- Links a gas spring to the left edge of a sheet-metal lid. Datum: the lid's lower edge, straight below the spring's pivot, on the outer face of the lid's skirt.
- The skirt is 1 mm sheet and only 8 high; above it the lid slopes away inward. The lid's flat liner, 0.5 mm sheet, is welded inside the skirt, 1 above its lower edge.
- Pivot: 17 above the datum. A pin with an 8 mm plug is fixed there and points outward.
- The spring's body, 18 mm across, swings past with its middle 14.2 outside the skirt.
- With the lid open, a push on it pulls the pin with 400 N, mostly toward the lid's edge.
- Steam and daily washing.
- Annual quantity 100.

The pivot lies above the only upright metal there is, an 8 mm skirt, so the lug must reach up from a long, low foot. The foot is 70 mm long and spreads 400 N over the thin skirt at about 6 N/mm. From there the sides slope in to a 24 mm top with rounded corners, 27 above the edge.

The spring's body passes 5.2 mm from the skirt. A thickness of 3 mm leaves 2.2 mm of air. As the spring pulls 12.7 mm outside the lug's middle, it bends the lug outward: about 350 x 12.7 = 4400 N mm, or 4400 / 57 = 77 MPa beside the pin's hole. About the skirt's middle, 14.7 mm from the pull, the moment is 350 x 14.7 = 5100 N mm. The thin skirt can't pass that on to the fold above it alone: 70 mm of 1 mm sheet has a section modulus of 11.7 mm³, so it would see about 440 MPa, and 304 yields at about 210. The liner has to prop the skirt's lower edge, 6.75 mm below the fold, with about 5100 / 6.75 = 760 N. Whether so thin a liner bears that without buckling is to be tested before the lug is made in number.

It is a flat piece of 304 stainless, laser-cut, welded to the skirt and pickled. The 8.2 mm hole takes the pin's plug, which is welded in as well.

The part in CadQuery (millimetres):

```python
"""Stay lug. The origin is the middle of the pin's hole, on the face that lies against the skirt, 17 above the lid's lower edge; y is up and z points outward."""

import cadquery as cq

SEAM = 0.2
JOURNAL = 8
LID_Z = 882
STAY_HEAD = (216, 899)
LUG_T, LUG_L, LUG_H = 3, 70, 27

foot = LID_Z - STAY_HEAD[1]
outline = [
    (-LUG_L / 2, foot),
    (LUG_L / 2, foot),
    (LUG_L / 2, foot + 6),
    (12, foot + LUG_H),
    (-12, foot + LUG_H),
    (-LUG_L / 2, foot + 6),
]

result = (
    cq.Workplane("XY")
    .polyline(outline)
    .close()
    .extrude(LUG_T)
    .edges("|Z and >Y")
    .fillet(6)
    .faces(">Z")
    .workplane(origin=(0, 0, 0))
    .hole(JOURNAL + SEAM)
)
```
